- A panda's paw that seems to grip the top edge of a display near its corner. Glossy black, cut like a gemstone, wider than high.
- Datum: the middle of the display's top edge, at its front face; x to the right from the front, y up, z forward.
- The top edge is straight as far as x = 283, then curves down. The rim is 25 mm deep.
- The glass begins at y = -26 and stays clear.
- Screws, 2.9 mm tapping, come through the rim from behind at x = 243.5 and 268.5, y = -13, and stand 6 mm out.
- A steel hoop passes behind; its front edge is at z = -26.
- It adds weight to a screen that tilts by hand, so keep it light.
- 20 a year.

To look like a grip, the paw has to sit on top of the edge and come down in front of it. It is one printed PA12 piece, painted: a faceted stone, 117 wide, 70 high and 54 thick, on a clip.

The clip is 44 mm wide and centred on the screws, so it ends 5 mm before the corner begins to curve. It lies along the top of the rim and down its front, 12 mm thick there, and stops 4 mm above the glass. The two screws bite into this solid part, in 2.2 mm holes 8 mm deep.

Above the clip the stone is hollow, with about 4 mm of wall at its front and back, to spare the tilt some weight. An 8 mm hole lets the powder out. It opens onto the display's top edge, where nobody sees it.

The stone's back stays at z = -25, 1 mm clear of the hoop.

The part in CadQuery (millimetres):

```python
"""Left paw. The origin is the middle of the display's back, with the axes as in the brief, whose datum lies at (0, 214, 50)."""

import cadquery as cq

CASE = (656, 428)
CASE_R = 45
CASE_D = 50
STEP_D = 25
PAW_T = 54
PAWS = {
    "left": ([(284, 214), (309, 228), (318, 252), (305, 270), (273, 284), (239, 282), (209, 267), (201, 249), (207, 229), (230, 215)], 256),
    "right": ([(-184, 209), (-168, 226), (-178, 247), (-215, 263), (-252, 262), (-287, 247), (-298, 224), (-288, 210), (-250, 201), (-214, 201)], -229),
}
PAW_Z, PAW_SCREW_Y, PAW_PITCH, PAW_CLIP_W = 52, 201, 25, 44

TOP_EDGE = CASE[1] / 2


def gem(outline, centre, t, z, size=1):
    """A cut stone: the outline on its girdle, and two rings of facets and a point on each side of it."""
    def pairs(ring):
        return list(zip(ring, ring[1:] + ring[:1]))

    facets = []
    for side in (-1, 1):
        ring = [cq.Vector(px - centre[0], py - centre[1], 0) for px, py in outline]
        for shrink, rise in ((0.78, 0.6), (0.55, 0.9)):
            inner = [cq.Vector((a.x + b.x) / 2 * shrink, (a.y + b.y) / 2 * shrink, side * rise * t / 2) for a, b in pairs(ring)]
            facets += [corners for (a, b), (m, n) in zip(pairs(ring), pairs(inner)) for corners in ((a, b, m), (b, n, m))]
            ring = inner
        facets += [(a, b, cq.Vector(0, 0, side * t / 2)) for a, b in pairs(ring)]
    middle = cq.Vector(*centre, z)
    faces = [cq.Face.makeFromWires(cq.Wire.makePolygon([p * size + middle for p in corners], close=True)) for corners in facets]
    return cq.Workplane(obj=cq.Solid.makeSolid(cq.Shell.makeShell(faces)))


def rim_room():
    """What the display's top edge takes out of an ornament that hooks over it."""
    return cq.Workplane("XY").rect(*CASE).extrude(CASE_D).edges("|Z").fillet(CASE_R)


side = "left"

outline, x = PAWS[side]
centre = [round(sum(v) / len(outline)) for v in zip(*outline)]
room = gem(outline, centre, PAW_T, PAW_Z, 0.85).cut(
    cq.Workplane("XY")
    .box(200, 100, 200, centered=(True, False, True))
    .translate((x, TOP_EDGE + 5 - 100, 0))
)
screw_holes = (
    cq.Workplane("XY", origin=(x, PAW_SCREW_Y, CASE_D))
    .rarray(PAW_PITCH, 1, 2, 1)
    .circle(2.2 / 2)
    .extrude(8)
)
room_hole = cq.Workplane("XZ", origin=(x, TOP_EDGE, CASE_D - 8)).circle(8 / 2).extrude(-22)

paw = (
    cq.Workplane("YZ", origin=(x, 0, 0))
    .polyline([
        (PAW_SCREW_Y - 9, STEP_D),
        (TOP_EDGE + 3, STEP_D),
        (TOP_EDGE + 16, STEP_D + 18),
        (TOP_EDGE + 14, CASE_D + 13),
        (PAW_SCREW_Y - 4, CASE_D + 12),
        (PAW_SCREW_Y - 9, CASE_D + 6),
    ])
    .close()
    .extrude(PAW_CLIP_W / 2, both=True)
    .union(gem(outline, centre, PAW_T, PAW_Z))
    .cut(rim_room())
    .cut(room)
    .cut(screw_holes)
    .cut(room_hole)
)

result = paw
```
